Dust and splashes must not follow a motor's lead into its outlet. This seal fills the gap between the lead, the outlet cover and the motor's flat wall. y runs inward from the cover's front, z away from the wall.

- Lead: round, 8.4 mm, axis at z 6.7; the seal is threaded on before the plug
- Cover's opening: an arch of R6 about that axis, its sides leaning out 3.5° down to the wall; the cover is 1.8 mm thick
- Behind it: a space 16.4 mm wide, up to a rib at y 3.55
- The lead is anchored elsewhere, so no pull arrives here
- Traces of grease and oil, −10 °C up to a warm motor
- 5,000 a year

Oil and warmth point to NBR, and a small compression mould suits so simple a shape.

The outside copies the cover's arch and ends flat on the motor's wall, so one piece closes the whole opening. It stands 0.3 mm out at the front. The bore is 7.8 mm for an 8.4 mm lead: stretched over the sheath, the rubber presses on it and outward on the arch. Around the top the rubber is 2.1 mm thick before it is squeezed.

A flange behind the cover keeps the grommet from slipping out. It is 15 mm wide, about 1 mm beyond the arch's foot on each side, and fits the 16.4 mm space. It runs from y 2.0 to 3.5, between the cover's wall and the rib, and is 7.2 mm high. With the pull taken elsewhere, 1.5 mm of thickness is enough.

The model, in FreeCAD:

```python
"""Grommet. Lies in the outlet block's arch, in the block's coordinates; its flange is trapped behind the block's front wall."""

import math

import FreeCAD as App
import Part
from FreeCAD import Vector

BLOCK_LENGTH = 24.5
BLOCK_SHOULDER = 7.2
BLOCK_WALL = 1.8
ARCH_R = 6
ARCH_HEIGHT = 6.7
GROMMET_BORE, GROMMET_FLANGE = 7.8, (15, 1.5)  # it seals on the lead's sheath


def arch(r, y):
    """An arch over the lead, as a face across the outlet block at y."""
    lean = ARCH_HEIGHT * math.tan(math.radians(3.5))
    left, right = Vector(-r, y, ARCH_HEIGHT), Vector(r, y, ARCH_HEIGHT)
    sides = Part.makePolygon([left, Vector(-r - lean, y, 0), Vector(r + lean, y, 0), right])
    top = Part.Arc(right, Vector(0, y, ARCH_HEIGHT + r), left).toShape()
    return Part.Face(Part.Wire(sides.Edges + [top]))


FLANGE_Y = BLOCK_WALL + 0.2

grommet = arch(ARCH_R, -0.3).extrude(Vector(0, FLANGE_Y + 0.3 + GROMMET_FLANGE[1], 0))
flange = Part.makeBox(GROMMET_FLANGE[0], GROMMET_FLANGE[1], BLOCK_SHOULDER,
                      Vector(-GROMMET_FLANGE[0] / 2, FLANGE_Y, 0))
grommet = grommet.fuse(flange).removeSplitter()
bore = Part.makeCylinder(GROMMET_BORE / 2, 2 * BLOCK_LENGTH,
                         Vector(0, -BLOCK_LENGTH, ARCH_HEIGHT), Vector(0, 1, 0))
grommet = grommet.cut(bore)

result = grommet
Part.show(result)
```
